Below each shoulder, a rotary drive that twists the upper arm hangs from this plate. An upright link behind it carries everything.

Datum: the arm's axis on the drive's top face; x backward, z up.

- Drive: 50 mm in diameter, below z = 0. It has four M3 threads, 6 mm deep, on a 40 mm circle at 45° to x, and a 10 mm central bore. Two cables of 4 and 5 mm pass down it through a soft sleeve of 14.2 mm outside diameter.
- Link: its face is at x = 45. At z = 4 it has screw holes for M3 at y -13, 0 and 13, and reamed 4 mm holes at y ±6.5. Dowels stand 6 mm into it.
- Front cover: two M3 screws enter at x = -27, y ±14, z 4.
- Above, the shoulder joint leaves 17 mm.

The shoulder's two drives can each put 28 N m through the link joint for a moment, one about x and the other about y; arm and load normally give 7. Indoor use. We need 80 a year.

The hard part is the corner: 28 N m must cross from the link into a plate's edge. About x, screws in clearance holes would slip first. Tightened to 1.8 N m, M3 screws of class 12.9 clamp with about 3,000 N each, and at a friction of 0.15 the outer two hold 2 × 3,000 × 0.15 × 0.013 = 11.7 N m. Two 4 mm dowels, 13 mm apart, take the other 16.3. Each carries 16.3/0.013 = 1,250 N, which over 8 mm of seat averages 39 MPa. The link pushes on them 3 mm outside the seat, so the pressure at its mouth is 4 + 6 × 3/8 = 6.25 times as high, 244 MPa; 6061-T6 yields at 276. With slack screws it would be 420, so that torque matters.

About y, the 28 N m opens the corner. The three link screws lie 4 mm from either face of the plate, so each is pulled with 28/0.004/3 = 2,330 N. That is less than its clamping force, and the corner holds.

I mill the plate from 8 mm stock in two set-ups, drill the edge holes in a jig and ream the two for the dowels, then plug those two and anodise it black. The anodic layer would narrow them by 0.01 mm or more, half of their press fit. Eight millimetres leaves 2 mm on each side of the dowels and 9 mm to the shoulder joint.

The outline is a rectangle, 72 × 54 mm, from x -27 to 45, with 8 mm corners. It reaches both the link and the cover's screws without brackets. Four counterbores sink the drive's screw heads. The central hole is 14 mm, so the soft sleeve presses in and guards the cables. The edge threads are M3, 9 mm deep at the link and 7.5 mm at the cover.

The model, in build123d:

```python
"""Arm deck."""

import math
from collections import namedtuple
from build123d import *

X = Vector(1, 0, 0)
Z = Vector(0, 0, 1)
CUT = Mode.SUBTRACT


def sin(degrees):
    return math.sin(math.radians(degrees))


def cos(degrees):
    return math.cos(math.radians(degrees))


def bolt_circle(d, count, start=0):
    return [(d / 2 * cos(start + 360 * k / count), d / 2 * sin(start + 360 * k / count)) for k in range(count)]


CLEAR = {2: 2.4, 2.2: 2.6, 2.5: 2.9, 2.9: 3.4, 3: 3.4, 4: 4.5, 5: 5.5, 6: 6.6, 8: 9}  # screw: its clearance hole
SINK = {2: 4.5, 2.2: 5.2, 2.5: 5.5, 2.9: 7, 3: 6.5, 4: 8, 6: 11}  # screw: its counterbore
PIN_FIT = 0.02  # a dowel's reamed holes: so much under its size in the plate that keeps it, and over in the other
Dowels = namedtuple("Dowels", "d length proud spots")  # pressed into one plate's edge, they square the corner and carry the joint's torque across it
LIFT_Y = 45  # the link's face, in x
DECK_T = 8
LINK_BOLTS = (-13, 0, 13)
LIFT_DOWELS = Dowels(4, 14, 6, (-6.5, 6.5))
DECK_HALF = 27
ARM_DRIVE = (50, 40)
DRIVE_PILOT = 14
SHELL_SCREWS = (-14, 14)


def peg(at, way, d, length):
    return Solid.make_cylinder(d / 2, length, Plane(Vector(at), z_dir=Vector(way)))


def bore(spots, way, d, depth):
    """Holes that run from each spot along way."""
    add([peg(at, way, d, depth) for at in spots], mode=CUT)


def sunk(spots, top, d):
    """Counterbored holes for cap screws, from the face at z = top."""
    with Locations(*((x, y, top) for x, y in spots)):
        CounterBoreHole(CLEAR[d] / 2, SINK[d] / 2, d + 0.2)


def dowel_seats(pins, x, thick):
    """The reamed holes in a plate's edge at x."""
    bore([(x, y, thick / 2) for y in pins.spots], -X, pins.d - PIN_FIT, pins.length - pins.proud + 0.5)


def drive_holes(size):
    return bolt_circle(size[0] - 10, 4, 45)


with BuildPart() as plate:
    with BuildSketch():
        with Locations(((LIFT_Y - DECK_HALF) / 2, 0)):
            RectangleRounded(LIFT_Y + DECK_HALF, 2 * DECK_HALF, 8)
    extrude(amount=DECK_T)
    bore([(0, 0, 0)], Z, DRIVE_PILOT, DECK_T)
    sunk(drive_holes(ARM_DRIVE), DECK_T, 3)
    bore([(LIFT_Y, y, DECK_T / 2) for y in LINK_BOLTS], -X, 3, 9)
    dowel_seats(LIFT_DOWELS, LIFT_Y, DECK_T)
    bore([(-DECK_HALF, y, DECK_T / 2) for y in SHELL_SCREWS], X, 3, 7.5)

result = plate.part
```
